A robot's head of about 2 kg sits on this neck, which slips over an upright steel tube 25 mm across and hides it. From the tube's top end as zero, the 2 mm head plate lies at +7 mm, with four M4 screws on a 54 mm square and a cable grommet, 25 mm across, that hangs 2 mm below it; the body's thin collar, with a 90 mm hole, has its top at −38 mm and must carry none of the weight; and the tube has a 3 mm pilot hole for a tapping screw at −17 mm, facing back. A cable with a 10 mm connector comes up through the tube, the head must lift off for service, and 60 are needed a year, painted white.

The weight has to go from the head plate into the tube and past the body's collar. Inside the neck a sleeve with a 25.4 mm bore slides over the tube, and a web with an 18 mm hole lands on the tube's end. The connector passes through that hole.

Sleeve, top plate and outer skin would need several pieces or an awkward mould. Sintered in nylon powder they are one piece, and 60 a year need no tool.

The outside bulges from 104 to 112 mm. It stops 1.5 mm above the collar, so it never rests there, and an 89 mm spigot reaches 6 mm into the hole to hide the gap. On top, four bosses take M4 heat-set inserts for the head plate, and a recess 27 mm across clears the grommet. The inserts' holes are 5.6 mm across, since 5 mm would be 0.6 mm too tight for common M4 inserts; this leaves 2.7 mm of wall in the 11 mm bosses. One sunk screw at the back holds the neck to the tube, and undoing it lets the head lift off and be unplugged.

The part in CadQuery (millimetres):

```python
"""Neck. x and y are zero on the tube's axis and z on the floor, so the tube's top end is at z = 1224; +y is the back."""

import cadquery as cq

COLLAR_Z = 1186
CHIN_Z = 1234
COLLAR_HOLE = 90
NECK_R, NECK_BULGE, NECK_GAP = 52, 56, 1.5
TUBE_D = 25
SHELL_SEAT_R = 16
NECK_TUBE_TOP = 1224
NECK_SCREW_Z = 1207
NECK_INSERTS = 54
HEAD_PLATE_T = 2
RIVET_HEAD = 1
HEAD_PLATE_Z = CHIN_Z - RIVET_HEAD - HEAD_PLATE_T
CLEAR = {3: 3.4, 4: 4.5, 5: 5.5, 6: 6.6, 8: 9}

SLEEVE_R = TUBE_D / 2 + 0.2

top, spigot = HEAD_PLATE_Z, COLLAR_HOLE / 2 - 0.5

neck = (
    cq.Workplane("XZ")
    .moveTo(NECK_R, COLLAR_Z + NECK_GAP)
    .threePointArc((NECK_BULGE, (COLLAR_Z + top) / 2), (NECK_R, top))
    .lineTo(13.5, top)
    .lineTo(13.5, top - 3)
    .lineTo(9, top - 3)
    .lineTo(9, NECK_TUBE_TOP)
    .lineTo(SLEEVE_R, NECK_TUBE_TOP)
    .lineTo(SLEEVE_R, COLLAR_Z + 1)
    .lineTo(SLEEVE_R + 1, COLLAR_Z)
    .lineTo(SHELL_SEAT_R + 1, COLLAR_Z)
    .lineTo(SHELL_SEAT_R + 1, top - 7)
    .lineTo(SHELL_SEAT_R + 4, top - 4)
    .lineTo(NECK_R - 2, top - 4)
    .lineTo(NECK_BULGE - 3.5, top - 16)
    .lineTo(NECK_BULGE - 3.5, COLLAR_Z + 15)
    .lineTo(NECK_R - 2, COLLAR_Z + 4.5)
    .lineTo(spigot - 2.5, COLLAR_Z + 4.5)
    .lineTo(spigot - 2.5, COLLAR_Z - 6)
    .lineTo(spigot - 1, COLLAR_Z - 6)
    .lineTo(spigot, COLLAR_Z - 4)
    .lineTo(spigot, COLLAR_Z + NECK_GAP)
    .close()
    .revolve(360, (0, 0, 0), (0, 1, 0))
)

screw_block = cq.Workplane("XY", origin=(0, SHELL_SEAT_R - 1, NECK_SCREW_Z - 6)).box(
    12, NECK_BULGE - SHELL_SEAT_R - 1.5, 14, centered=(True, False, False)
)
screw = cq.Workplane("XZ", origin=(0, NECK_BULGE + 1, NECK_SCREW_Z))
neck = (
    neck.union(screw_block)
    .cut(screw.circle(4).extrude(NECK_BULGE + 1 - SHELL_SEAT_R))
    .cut(screw.circle(CLEAR[4] / 2).extrude(NECK_BULGE))
)

bosses = cq.Workplane("XY", origin=(0, 0, top)).rarray(NECK_INSERTS, NECK_INSERTS, 2, 2).circle(5.5).extrude(-13)
# M4 heat-set inserts
inserts = cq.Workplane("XY", origin=(0, 0, top)).rarray(NECK_INSERTS, NECK_INSERTS, 2, 2).circle(2.8).extrude(-10)
neck = neck.union(bosses).cut(inserts)

result = neck
```
